Users will bolt probes and lasers to this piece, at the very end of a medical robot arm. Datum: the last joint's axis, with z = 0 on its fixed front ring, which your piece mustn't rub on. A fixed light ring, Ø86 inside, stands round your piece up to z = 11, and wide tools must clear it.

Arm side: a Ø42 steel hub ends at z = 3, the 0.2 mm friction foil on its face included, with a Ø24 spigot 4 mm longer. It has eight M3 threads on Ø35 from 0°, good for about 4 mm of grip, and a Ø3 dowel at 22.5° that stands 4 mm out.

Tool side: a Ø58 face with a Ø29 centring boss 6 mm high, and twelve M2.5 threads on Ø48 from 15°, which tools enter by 4 mm. A round socket, Ø12 x 10, sits in the boss with its front just below the end, and its four wires come through the hub.

It carries 5 kg and up to 49 Nm of torque. Tools are changed often, and it is wiped with disinfectant. 120 a year.

Small threads that are used often, on a bare face that is wiped, rule out soft or painted metal. I turn the flange from stainless 303 and passivate it.

The tool face lies at z = 13, so that wide tools pass 2 mm over the light ring. Between boss and face I sink a groove 4 mm deep, from Ø29 to Ø42, for the eight M3 screws. Their 3 mm heads end below the face, so tools sit flat. Under the heads 6 mm of steel remain, and an M3 x 10 screw then grips the hub by nearly 4 mm.

The back starts at z = 1, clear of the fixed ring, and is recessed to meet the hub at z = 3. A Ø24 bore centres it on the spigot, and a 3.03 mm hole takes the dowel.

The socket drops into a Ø12 bore and stands on a 1 mm shoulder, whose Ø9 opening passes the wires. The rim has a waist of Ø52 between z = 4 and 8.

CAD program (FreeCAD, mm):

```python
"""Tool flange."""

import FreeCAD as App
import Part
from FreeCAD import Vector

PITCH = {2: 0.4, 2.5: 0.45, 3: 0.5, 4: 0.7, 5: 0.8}
CLEAR = {3: 3.4, 4: 4.5, 5: 5.5}
EDGE, LEAD_IN = 0.3, 0.5  # chamfers
DOWEL_PLAY = 0.03
SCREW, HUB_D, SPIGOT_D, HUB_PCD = 3, 42, 24, 35  # of the small joint
HUB_FACE, SPIGOT_H, RUNNING_GAP = 3, 4, 1  # the hub stands this far proud of the joint's fixed front ring; its spigot's height; this piece turns this far from that ring
MOUNT_START = 22.5
TOOL_D, TOOL_FACE, TOOL_BOSS_D, TOOL_BOSS_H, TOOL_BORE = 58, 13, 29, 6, 12
TOOL_SOCKET_L, TOOL_SOCKET_STOP = 10, 9  # the socket stands on a shoulder with this bore
TOOL_GROOVE_D, TOOL_GROOVE_Z, TOOL_WAIST_D, TOOL_WAIST = 42, 9, 52, (4, 8)
TOOL_PCD, TOOL_THREADS, TOOL_THREAD, TOOL_THREAD_L = 48, 12, 2.5, 4


def broken(corners, edge=EDGE):
    """The (radius, z) corners of a turned section, with its square outside edges chamfered. A third number is that corner's own chamfer."""
    points = [Vector(c[0], c[1], 0) for c in corners]
    around = list(zip(points[-1:] + points[:-1], points, points[1:] + points[:1]))
    sense = sum(p.cross(after).z for _, p, after in around)
    outline = []
    for corner, (before, p, after) in zip(corners, around):
        size = corner[2] if len(corner) > 2 else edge
        back, ahead = (before - p).normalize(), (after - p).normalize()
        square = p.x and size and abs(back.dot(ahead)) < 1e-6 and ahead.cross(back).z * sense > 0
        outline += [p + back * size, p + ahead * size] if square else [p]
    return [(p.x, p.y) for p in outline]


def turned(corners):
    """The solid of a turned section about z."""
    points = [Vector(x, 0, z) for x, z in corners]
    face = Part.Face(Part.makePolygon(points + points[:1]))
    return face.revolve(Vector(0, 0, 0), Vector(0, 0, 1), 360)


def circle(pcd, count, start=0, z=0):
    """Places on a screw circle at that z."""
    spot = Vector(pcd / 2, 0, z)
    return [App.Rotation(Vector(0, 0, 1), start + 360 * k / count).multVec(spot) for k in range(count)]


def thread_depth(d, grip):
    """A thread runs on past the screw's tip, and its tap drill past the thread."""
    return grip + 2 * PITCH[d], grip + 4.5 * PITCH[d]


def tapped(d, grip):
    """A blind thread from z = 0 down, for a screw that goes in so far."""
    (thread, hole), core = thread_depth(d, grip), (d - PITCH[d]) / 2
    return turned([(0, 0), (d / 2, 0), (d / 2, -thread), (core, -thread), (core, -hole), (0, -hole - 0.36 * core)])


def tool_flange_section():
    r, top, (low, high) = TOOL_D / 2, TOOL_FACE + TOOL_BOSS_H, TOOL_WAIST
    pilot, recess, floor, stop = SPIGOT_D / 2, HUB_D / 2 + 0.5, HUB_FACE + SPIGOT_H + 0.5, top - LEAD_IN - TOOL_SOCKET_L
    return [(TOOL_BORE / 2, top), (TOOL_BOSS_D / 2, top, LEAD_IN),
            (TOOL_BOSS_D / 2, TOOL_GROOVE_Z), (TOOL_GROOVE_D / 2, TOOL_GROOVE_Z), (TOOL_GROOVE_D / 2, TOOL_FACE, 0),
            (r, TOOL_FACE, LEAD_IN), (r, high), (TOOL_WAIST_D / 2, high), (TOOL_WAIST_D / 2, low),
            (r, low), (r, RUNNING_GAP), (recess, RUNNING_GAP), (recess, HUB_FACE), (pilot, HUB_FACE, LEAD_IN), (pilot, floor),
            (TOOL_SOCKET_STOP / 2, floor), (TOOL_SOCKET_STOP / 2, stop), (TOOL_BORE / 2, stop)]


flange = turned(broken(tool_flange_section()))
holes = [Part.makeCylinder(CLEAR[3] / 2, TOOL_FACE, p) for p in circle(HUB_PCD, 8)]
holes += [Part.makeCylinder((SCREW + DOWEL_PLAY) / 2, TOOL_FACE, p) for p in circle(HUB_PCD, 1, MOUNT_START)]
thread = tapped(TOOL_THREAD, TOOL_THREAD_L)
holes += [thread.translated(p) for p in circle(TOOL_PCD, TOOL_THREADS, 15, TOOL_FACE)]

result = flange.cut(holes)
Part.show(result)
```
